The foot of a hand-cranked kitchen machine is a rubber suction pad under a rigid cover. You design the cover. Heights are from the worktop, positions from the pad's centre.

The machine's frame has a flat seat, 46 x 21 mm, at 30 mm height, with M4 threads 17 mm either side of centre, screwed from inside. The cover must press the pad's rim down all round: the rubber offers a flat ledge at 5.4 mm height, from 99 to 107.5 mm diameter, with a centring ridge inside it. A 6 mm rod crosses the middle at 16 mm height, at right angles to the seat's length, and turns in the cover. It lifts the pad, whose steel lifter rises to 24.1 mm within a 31 mm radius.

The pad pulls the rod down with 300 N, and the crank tips the frame with up to 8.4 N m. It is splashed and wiped daily. 100,000 a year.

A round, closed cover that is loaded at its rim suits a drawing, so I use DC01 sheet, 1.2 mm thick, powder coated against splashes.

The body is 102 mm in diameter, which leaves its inside just over the pad's centring ridge. A brim out to 107.4 mm lies on the rubber ledge and carries the pull round the seal. Its bend leaves only the outer 0.8 mm flat, so the 300 N press there with about 1.1 MPa, until the rubber yields and the bend bears too.

The top is crowned by 2 mm, for stiffness and for the lifter: at 30 mm radius the inner face is still about 24.4 mm up. In the middle a raised pad, 49 x 25 mm, meets the frame's seat at 30 mm. Its sloping sides can be drawn, and they stiffen the top where the tipping load enters. Two 4.5 mm holes take the screws.

The rod runs in 6.8 mm holes pierced in both walls after drawing. Each carries 150 N, or 150 / (6 x 1.2) = 21 MPa of bearing pressure. The inside radii at brim and shoulder are about two sheet thicknesses.

The model, in FreeCAD:

```python
"""Base shell."""

import math

import FreeCAD as App
import Part
from FreeCAD import Vector

FRAME_W = 21
BEAM_Z = 30
BOSS_X = 17
SEAT_L = 46
SCREW_HOLE = 4.5
RIM_Z = 5.4
SHELL_T = 1.2
SHELL_D = 102
SHELL_RIM = 107.4
SHOULDER_Z = 24.3
CROWN = 2
ROD_Z = 16
ROD_HOLE = 6.8


def rounded_rect(length, width, radius, z):
    """A centred rectangular wire with rounded corners at height z."""
    x, y = length / 2 - radius, width / 2 - radius
    arcs = [
        Part.makeCircle(radius, Vector(cx, cy, z), Vector(0, 0, 1), start, start + 90)
        for cx, cy, start in ((x, y, 0), (-x, y, 90), (-x, -y, 180), (x, -y, 270))
    ]
    edges = []
    for arc, following in zip(arcs, arcs[1:] + arcs[:1]):
        side = Part.makeLine(
            arc.valueAt(arc.LastParameter), following.valueAt(following.FirstParameter)
        )
        edges += [arc, side]
    return Part.Wire(edges)


def shell_form(t):
    """The room under the shell's inner face (t = 0) or outer face (t = SHELL_T)."""
    r, floor, inset = SHELL_D / 2 - SHELL_T + t, RIM_Z + t, SHELL_T - t
    crown = Vector(0, 0, SHOULDER_Z + CROWN - inset)
    corner = Vector(r - 0.5, 0, SHOULDER_Z - inset)

    # the crown's arc is level at the axis
    crown_r = (corner.x**2 + CROWN**2) / (2 * CROWN)
    crown_centre = crown - Vector(0, 0, crown_r)
    mid_x = corner.x / 2
    mid = crown_centre + Vector(mid_x, 0, math.sqrt(crown_r**2 - mid_x**2))

    # the rim's fillet touches the leaning wall and the flat floor
    rim_r = 2 + inset
    lean = math.atan2(r - corner.x, corner.z - floor)
    rim_x = r + rim_r * (1 - math.sin(lean)) / math.cos(lean)
    rim_centre = Vector(rim_x, 0, floor + rim_r)
    half = (lean + math.pi / 2) / 2
    outward = Vector(math.cos(lean), 0, math.sin(lean))
    wall_end = rim_centre - outward * rim_r
    rim_mid = rim_centre - Vector(math.cos(half), 0, math.sin(half)) * rim_r

    # the shoulder's fillet touches the crown's arc and the leaning wall
    shoulder_r = 2.5 + t
    down = Vector(math.sin(lean), 0, -math.cos(lean))
    offset = corner - outward * shoulder_r - crown_centre
    along = offset.dot(down)
    slide = -along - math.sqrt(
        along**2 - offset.dot(offset) + (crown_r - shoulder_r) ** 2
    )
    shoulder_centre = crown_centre + offset + down * slide
    upward = (shoulder_centre - crown_centre).normalize()
    crown_end = shoulder_centre + upward * shoulder_r
    shoulder_mid = shoulder_centre + (upward + outward).normalize() * shoulder_r
    wall_start = shoulder_centre + outward * shoulder_r

    base = Part.makePolygon(
        [
            Vector(rim_x, 0, floor),
            Vector(60 + inset, 0, floor),
            Vector(60 + inset, 0, -inset),
            Vector(0, 0, -inset),
            crown,
        ]
    )
    side = Part.Wire(
        [
            Part.Arc(crown, mid, crown_end).toShape(),
            Part.Arc(crown_end, shoulder_mid, wall_start).toShape(),
            Part.makeLine(wall_start, wall_end),
            Part.Arc(wall_end, rim_mid, Vector(rim_x, 0, floor)).toShape(),
        ]
        + base.Edges
    )
    form = Part.Face(side).revolve(Vector(0, 0, 0), Vector(0, 0, 1), 360)

    # seat for the beam, flared by 42 degrees towards its root
    length, width = SEAT_L + 3 - 0.9 * inset, FRAME_W + 4 - 0.9 * inset
    corner_r = 4 - 0.45 * inset
    flare = 7 * math.tan(math.radians(42))
    top = rounded_rect(length, width, corner_r, BEAM_Z - inset)
    bottom = rounded_rect(
        length + 2 * flare, width + 2 * flare, corner_r + flare, BEAM_Z - inset - 7
    )
    seat = Part.makeLoft([top, bottom], True)

    form = form.fuse(seat)
    root = App.BoundBox(-40, -40, SHOULDER_Z - 1, 40, 40, BEAM_Z - 3)
    form = form.makeFillet(
        3 + inset, [edge for edge in form.Edges if root.isInside(edge.BoundBox)]
    )
    top_face = max(form.Faces, key=lambda face: face.CenterOfMass.z)
    return form.makeFillet(2 + t, top_face.Edges)


shell = (
    shell_form(SHELL_T)
    .cut(shell_form(0))
    .common(Part.makeCylinder(SHELL_RIM / 2, BEAM_Z + 1))
)

screw_holes = [
    Part.makeCylinder(SCREW_HOLE / 2, BEAM_Z + 1, Vector(x, 0, 0))
    for x in (-BOSS_X, BOSS_X)
]
rod_hole = Part.makeCylinder(
    ROD_HOLE / 2, 2 * SHELL_RIM, Vector(0, -SHELL_RIM, ROD_Z), Vector(0, 1, 0)
)

result = shell.cut(screw_holes).cut(rod_hole)
Part.show(result)
```
